Two upright shafts each carry a crank disc that drives a rice-cutting blade; 400 are needed a year, and one design must serve both places. Heights are from the top of the base plate. A bush of 8 mm bore stands from -6 to +2, one of 10.03 mm from +54 to +61, and a 10 mm lip seal from +67 to +71.

An 8 mm thick gear with a D-shaped bore (10 mm, 9.03 across the flat) sits from +2.1. Set screws of a position flag and of a mitre gear press at +35.5 (M3) and +47.6 (M4); the latter must also fix the gear's height. The disc's D-bore, 10.05 by 9.05 mm, spans +196.8 to +216.8, and its 16 mm hub turns in a 16.2 mm hole. A blade slides at +217.

Torque reaches 1.35 N m, and the blade pushes sideways with up to 120 N near +225. The disc is lifted off for washing each day, and the shaft must stay put.

Wet rice above and a lip seal lower down call for stainless steel. Grade 303 turns well, and the 9.95 mm length is ground for bush and seal. The shaft is 225.6 mm long.

Its foot steps down to 7.95 mm, and the shoulder at +2.1 carries it on the lower bush. A groove below that bush takes a retaining clip, so pulling off the disc can't draw the shaft out.

Four flats, all facing one way and 4 mm from the axis, serve gear, flag, mitre gear and disc. The mitre gear's is a notch only 4.05 mm high, which catches the M4 screw and so sets the height. Both shafts get all four, so there is one part to stock.

Torsion is mild: counting only the 8 mm circle inside the flats, 1.35 N m gives 13 MPa. Bending matters more. Standing free above the upper bush, the shaft would give more than 2 mm under 120 N, so it relies on the hub's hole to steady its top. It ends 0.2 mm below the disc's face, clear of the blade.

The part in CadQuery (millimetres):

```python
"""Crank shaft. Its z = 0 lies 51 mm below the top of the base plate, which is at floor_z."""

import math
import cadquery as cq

tub_z = 44
skin = 2
plate_t = 3
bottom_z = tub_z + 2 * skin
floor_z = bottom_z + plate_t
shelf_z = 246
shaft_d = 10
block_h = 22
disc_t = 5
block_z = shelf_z + block_h
motor_z = 80
bevel_screw_z = 18.6
row_face = 8
row_z, shaft_flat, toe_d, toe_z = floor_z + 2.1, 9, 7.95, 43
flag_z = 82


def stepped(start, *steps, edge=0.5):
    """Half the outline of a turned piece as (radius, z), from steps of (diameter, z where it ends). Outer edges are chamfered."""
    points, sizes = [], [0, *(d for d, _ in steps), 0]
    for k, (d, end) in enumerate(steps):
        first, last = (min(edge, max(d - other, 0) / 2) for other in (sizes[k], sizes[k + 2]))
        points += [(d / 2 - first, start), (d / 2, start + first), (d / 2, end - last), (d / 2 - last, end)]
        start = end
    return [p for p, q in zip(points, [None, *points]) if q is None or math.dist(p, q) > 1e-6]


disc_z, disc_drop = block_z - 0.2 - disc_t, 15
clip_z = floor_z - 6.9
crank_shaft_outline = stepped(toe_z - 1, (toe_d, clip_z), (6, clip_z + 0.75), (toe_d, row_z), (shaft_d - 0.05, disc_z + disc_t - 0.2), edge=0.3)
bevel_notch = tuple(motor_z + bevel_screw_z + side * 2.025 for side in (-1, 1))  # takes the mitre gear's set screw, and so sets its mounting distance
crank_flats = ((row_z - 1, row_z + row_face), (flag_z, flag_z + 8), bevel_notch, (disc_z - disc_drop, disc_z + disc_t))

low, high = crank_shaft_outline[0][1], crank_shaft_outline[-1][1]
shaft = (
    cq.Workplane("XZ")
    .polyline([(0, low), *crank_shaft_outline, (0, high)])
    .close()
    .revolve(360, (0, 0, 0), (0, 1, 0))
)
for low, high in crank_flats:
    flat = cq.Workplane("XY", origin=(shaft_flat, 0, low)).box(shaft_d, shaft_d, high - low, centered=(True, True, False))
    shaft = shaft.cut(flat)

result = shaft
```
